The cover of a palm-size quadcopter should look like a cockpit and come off by hand; 200,000 a year. Its datum is the centre of the board's top face, nose toward -y. The board is 1 mm thick and its flanks lie at x = ±8.3 mm. Each diagonal arm has a slot between two 1.2 mm rails, 3.9 mm wide at 16 mm from centre. Inside sits a cell 12 mm wide, from y = -10.2 to 10.8 mm and up to 8 mm high, with a lead over it to 9.3 mm. A charge socket, 7.65 mm wide and 3.4 mm high, pokes out at the tail to y = 14.4 mm. Propeller discs of 31.8 mm turn about x and y = ±18 mm, with the blades about 12 mm up. In a crash a loose cell and the cover's own mass could pull it off with 2 N.

Hooks, windows and shell in one piece call for injection moulding, and PA6 lets the hooks flex. The wall is 0.8 mm, which leaves 0.6 mm under the 0.2 mm recesses.

The blades sweep over the front and rear shoulders, so the roof peaks at 12.6 mm near the middle, outside the discs, and falls toward both ends. The sides lean in and still leave the cell about 0.8 mm.

Four hooks leave the sills as spring arms and turn down through the arm slots. Each is an oval of 1.3 x 0.65 mm whose barb reaches 0.25 mm under the outer rail. The catch slopes at 35 degrees, so a pull releases it; I expect 3.5 to 7 N, to be tested, against the 2 N of a crash. Short skirts beside the board's flanks locate the cover sideways.

The tail notch is 8.6 mm wide and 3.8 mm high round the socket, with sides leaning 3 degrees so that the mould's halves can shut there. Windscreen, nose and side openings make the cockpit.

CAD program (build123d, mm):

```python
"""Canopy."""

import functools
import math
from build123d import *

BOARD_T = 1.0
CORNERS = {"front left": (-45, 49, -1), "front right": (225, 79.5, 1), "rear right": (135, 30.5, -1), "rear left": (45, 133, 1)}
BODY_HALF_W, FLANK_HALF_L = 8.3, 4.6  # the flanks that the canopy's skirts lie against
WAIST_U, WAIST_HALF_W, WAIST_R = 16, 3.15, 22  # narrowest place of an arm, and the radius of its edges
RAIL_W = 1.2
INSIDE_R = 0.25
WALL = 0.8  # leaves 0.6, the least that moulds, under the recesses
SKIRT = 1.6
SIDE_LEAN, PILLAR_LEAN, NOSE_LEAN, TAIL_LEAN = 0.23, 0.14, 0.21, 0.06  # run for each mm of height
NOSE_Y, STRIP_HALF_W, STRIP_RISE = -15, 2.2, 0.2
CHEEK, CHIN, FLANK, TAIL_CORNER, TAIL_Y = (8.4, -14.3), (9.1, -13.4), [(9.2, -8), (9.3, 0), (9.15, 7)], (8.9, 13), 13.25
CANOPY_H, ROOF_HALF_W = 12.6, 6.1
FRONT_ROOF = [(-18, 4.6, 7, 45, 46), (-12, 9.2, 6.6, 30, 48), (-6, 11.7, 6.3, 16, 52), (0.4, CANOPY_H, ROOF_HALF_W, 0, 57), (15, CANOPY_H, ROOF_HALF_W, 0, 57)]
REAR_ROOF = [(-18, 18.4, 5.9, 17, 57), (15, 8, 6.3, 17, 57)]
CROWN, CREASE_R = 0.7, 0.5
RECESS, SILL_RISE = 0.2, 0.4
SCREEN_RECESS = [(5.3, -0.5), (5.8, -11.7), (0, -12.2)]
SCREEN = [(2.6, -1), (4.9, -1), (5.4, -11.3), (1.6, -11.7), (1.4, -4.5)]
ROOF_SLOT = [(1.6, 1.4), (4.9, 1.9), (5.4, 10.9), (3.7, 10.9), (1.6, 4)]
ROOF_FAN = [(0.2, 10), (0.35, 5.2), (1.3, 5.2), (3.2, 11.9)]  # two flutes that run together behind a tapering rib
DIMPLE_AT, DIMPLE_R = (0, 2.9, 12.2), 0.6  # the centre of its ball
NOSE_WINDOW = [(2.3, 7.4), (5, 6.9), (6.6, 5.4), (5.4, 0.8), (2.3, 1)]
DOOR_WINDOW = [(-10.8, 5.5), (-9.8, 7.4), (-6, 9.1), (-2, 10), (1.8, 8.6), (-0.8, 6.1)]
DOOR_RECESS = [(-11.2, 5), (-10.1, 7.7), (-6.1, 9.4), (-2, 10.3), (2.8, 8.7), (-0.6, 5.2)]
DOOR_SEAM, SEAM_W = [(-0.6, 5.5), (-4.3, 3.8)], 0.3
REAR_WINDOW = [(6, 7.9), (10, 6.9), (10.3, 3.8), (4.8, 4.6)]
SILL = [(-11, 0), (-11, 3.7), (-4.3, 3.7), (-1.3, 1.1), (10.5, 2), (10.5, 0)]
ARM_NOTCH_Y = 13.9  # the nose skirt begins here
SKIRT_FOOT = (-2.6, 4)  # the flank skirt's lower edge runs between these
HOOK_U, HOOK_Z = 15.2, 1  # the leg's place along the arm, and the height of the hook's spring arm
HOOK_H, HOOK_T = 1.3, 0.65  # an oval, which twists to let the barb by
HOOK_GAP, HOOK_DROP = 0.05, 2.5  # to the outer rail, and under the board's top
HOOK_BARB, HOOK_BARB_W, HOOK_SLOPE = 0.3, 0.55, 35  # the sloped catch takes up the board's thickness and lets go under a pull
SOCKET_NOTCH, NOTCH_DRAFT = (8.6, 3.8), 3  # width at the board, and height; the mould's halves shut on its leaning sides


def both_sides(points):
    """An outline from its right half."""
    return points + [(-x, y) for x, y in reversed(points) if x]


def rounded(points, radius):
    with BuildSketch() as outline:
        Polygon(*points, align=None)
        fillet(outline.vertices(), radius)
    return outline.sketch if outline.face().normal_at().Z > 0 else Sketch([-outline.face()])


def pair(points, radius):
    """A rounded outline and its mirror image."""
    return [rounded([(side * x, y) for x, y in points], radius) for side in (1, -1)]


def on_arm(angle, u, v, z=0):
    """A point given along and across the arm that points at this angle."""
    return tuple(Vector(u, v, z).rotate(Axis.Z, angle))


def rail_middle(u):
    """How far a rail's middle line lies from its arm's."""
    return WAIST_HALF_W + WAIST_R - math.sqrt((WAIST_R + RAIL_W / 2) ** 2 - (u - WAIST_U) ** 2)


def canopy_plan(z, inset):
    """The walls' outline at height z."""
    side, pillar, nose, tail = (lean * z + inset for lean in (SIDE_LEAN, PILLAR_LEAN, NOSE_LEAN, TAIL_LEAN))
    strip, cheek = (STRIP_HALF_W, NOSE_Y + nose), (CHEEK[0] - pillar + 0.35 * inset, CHEEK[1] + nose)
    flank = [(CHIN[0] - pillar, CHIN[1] + nose - 0.45 * inset), *[(x - side, y) for x, y in FLANK], (TAIL_CORNER[0] - side, TAIL_CORNER[1] - tail)]
    left = lambda p: (-p[0], p[1])
    with BuildSketch(Plane.XY.offset(z)) as plan:
        with BuildLine():
            Polyline(left(flank[0]), left(cheek), left(strip), strip, cheek, flank[0])
            Spline(*flank)
            ThreePointArc(flank[-1], (0, TAIL_Y - tail), left(flank[-1]))
            Spline(*map(left, reversed(flank)))
        make_face()
    return plan.sketch


def roof_section(row, inset):
    """The crowned roof with its two sloping shoulders, across the canopy."""
    y, top, half, slope, shoulder = row
    sink, drop = inset / math.cos(math.radians(slope)), 2 * CANOPY_H
    x, z = half - 0.5 * inset, top - CROWN - 0.9 * sink
    foot = x + drop / math.tan(math.radians(shoulder))
    with BuildSketch(Plane.XZ.offset(-y)) as section:
        with BuildLine():
            ThreePointArc((x, z), (0, top - sink), (-x, z))
            Polyline((-x, z), (-foot, z - drop), (foot, z - drop), (x, z))
        make_face()
    return section.sketch


@functools.cache
def canopy_body(inset=0.0, bottom=-SKIRT):
    """The solid that the canopy's skin bounds, or one that lies inset inside it."""
    plans = [canopy_plan(z, inset) for z in (bottom, CANOPY_H + 1)]
    roofs = [[roof_section(row, inset) for row in rows] for rows in (FRONT_ROOF, REAR_ROOF)]
    with BuildPart() as body:
        loft(plans, ruled=True)
        for sections in roofs:
            loft(sections, mode=Mode.INTERSECT)
    return body.part


def canopy_skin():
    with BuildPart() as skin:
        add(canopy_body())
        fillet([e for e in skin.edges() if e.bounding_box().max.Z > 0], CREASE_R)
    return skin.part


def canopy_room():
    with BuildPart() as room:
        add(canopy_body(WALL, -SKIRT - 1))
        fillet([e for e in room.edges() if e.bounding_box().max.Z > 0], INSIDE_R)
    return room.part


def hook_leg():
    """The rear left hook's round outer edge, where it passes the outer rail; x points out along the arm."""
    angle, v = CORNERS["rear left"][0], rail_middle(HOOK_U) - RAIL_W / 2 - HOOK_GAP - HOOK_T / 2
    return Plane(on_arm(angle, HOOK_U, -v), x_dir=on_arm(angle, 1, 0), z_dir=(0, 0, 1))


def hook_path():
    """The hook's middle line: out of the flank, round its knuckle and down."""
    x, y, _ = hook_leg().origin - Vector((HOOK_H - HOOK_T) / 2, 0, 0)
    with BuildLine() as path:
        FilletPolyline((BODY_HALF_W, y, HOOK_Z), (x, y, HOOK_Z), (x, y, -HOOK_DROP), radius=HOOK_Z)
    return path.wire()


def hook_catch_z(out):
    """The height of the hook's sloped catch, this far beyond its leg."""
    return -BOARD_T - (out - HOOK_GAP) * math.tan(math.radians(HOOK_SLOPE))


def canopy_hook():
    """The rear left hook: a spring arm from the sill, a leg through the slot, a barb under the rail."""
    path, leg, r = hook_path(), hook_leg(), HOOK_T / 2
    with BuildPart() as hook:
        with BuildSketch(Plane(path @ 0, x_dir=(0, 0, 1), z_dir=path % 0)):
            SlotOverall(HOOK_H, HOOK_T)
        sweep(path=path)
        chamfer(hook.edges().group_by(Axis.Z)[0], 0.15)
        with BuildSketch(Plane(leg.origin, x_dir=-leg.y_dir, z_dir=-leg.x_dir)):
            tip = hook_catch_z(HOOK_BARB)
            Polygon((0, 0.2 - HOOK_DROP), (r - 0.02, 0.2 - HOOK_DROP), (r + 0.7 * HOOK_BARB, tip - 0.6), (r + HOOK_BARB, tip), (0, hook_catch_z(-r)), align=None)
        extrude(amount=HOOK_BARB_W / 2, both=True)
    return hook.part


def at_hook_root(edge):
    box = edge.bounding_box()
    x, y, z = box.center()
    return abs(x) < FLANK[0][0] + SILL_RISE and abs(abs(y) - hook_leg().origin.Y) < HOOK_T and abs(z - HOOK_Z) < HOOK_H / 2 and box.diagonal < HOOK_H


def at_hooks(rear):
    """A part at the rear left hook, and its images at the other three."""
    return [rear, rear.mirror(Plane.YZ), rear.mirror(Plane.XZ), rear.rotate(Axis.Z, 180)]


def side_windows(side):
    outlines = [rounded(DOOR_WINDOW, 0.3), rounded(REAR_WINDOW, 0.5)]
    with BuildPart() as windows:
        with BuildSketch(Plane.YZ.offset(side * (ROOF_HALF_W - WALL))):
            add(outlines)
        extrude(amount=side * CANOPY_H / 2)
    return windows.part


def nose_windows():
    outlines = pair(NOSE_WINDOW, 0.4)
    with BuildPart() as windows:
        with BuildSketch(Plane.XZ.offset(-NOSE_Y)):
            add(outlines)
        extrude(amount=-4.5 * WALL)
    return windows.part


def socket_notch():
    with BuildPart() as notch:
        with BuildSketch(), Locations((0, TAIL_Y)):
            Rectangle(SOCKET_NOTCH[0], 4 * WALL)
        extrude(amount=SOCKET_NOTCH[1], taper=NOTCH_DRAFT)
    return notch.part


skin, room, sunk, proud = canopy_skin(), canopy_room(), canopy_body(RECESS, -SKIRT - 1), canopy_body(-SILL_RISE)
reach = 2 * CANOPY_H
screen, slots, fan = pair(SCREEN, 0.6), pair(ROOF_SLOT, 0.4), rounded(both_sides(ROOF_FAN), 0.15)
screen_recess, door_recess = rounded(both_sides(SCREEN_RECESS), 0.8), rounded(DOOR_RECESS, 0.4)
hooks, windows = at_hooks(canopy_hook()), [side_windows(1), side_windows(-1), nose_windows(), socket_notch()]
with BuildPart() as recesses:
    with BuildSketch(Plane.XY.offset(CANOPY_H / 2)):
        add([screen_recess, fan])
    extrude(amount=reach)
    with BuildSketch(Plane.YZ):
        add(door_recess)
        SlotArc(Edge.make_line(*DOOR_SEAM), SEAM_W)
    extrude(amount=reach, both=True)
    add(sunk, mode=Mode.SUBTRACT)
with BuildPart() as sills:
    with BuildSketch(Plane.YZ):
        Polygon(*reversed(SILL), align=None)
        Rectangle(2 * FLANK_HALF_L, SKIRT, align=(Align.CENTER, Align.MAX))
    extrude(amount=reach, both=True)
    add(proud, mode=Mode.INTERSECT)
with BuildPart() as canopy:
    add(skin)
    add(recesses.part, mode=Mode.SUBTRACT)
    add(sills.part)
    with Locations(DIMPLE_AT):
        Sphere(DIMPLE_R, rotation=(0, 90, 0), mode=Mode.SUBTRACT)
    # raised strip down the nose
    with BuildSketch(Plane.YZ):
        top = NOSE_WINDOW[0][1] + 0.6
        Polygon(*[(NOSE_Y + NOSE_LEAN * z + out, z) for z, out in ((-SKIRT, -STRIP_RISE), (-SKIRT, WALL / 2), (top + 0.2, WALL / 2), (top, -STRIP_RISE))], align=None)
    extrude(amount=STRIP_HALF_W - 0.1, both=True)
    # the skirt is cut away over the arms and at the tail
    with BuildSketch(Plane.YZ):
        for foot, end in zip(SKIRT_FOOT, (-ARM_NOTCH_Y, reach)):
            start = math.copysign(FLANK_HALF_L - 0.2, end)
            Polygon((foot, -SKIRT - 0.1), (end, -SKIRT - 0.1), (end, 0), (start, 0), align=None)
    extrude(amount=reach, both=True, mode=Mode.SUBTRACT)
    add(hooks)
    add(room, mode=Mode.SUBTRACT)
    fillet([e for e in canopy.edges() if at_hook_root(e)], INSIDE_R)
    # windscreen and roof slots
    with BuildSketch(Plane.XY.offset(CANOPY_H / 2)):
        add(screen + slots)
    extrude(amount=reach, mode=Mode.SUBTRACT)
    add(windows, mode=Mode.SUBTRACT)

result = canopy.part
```
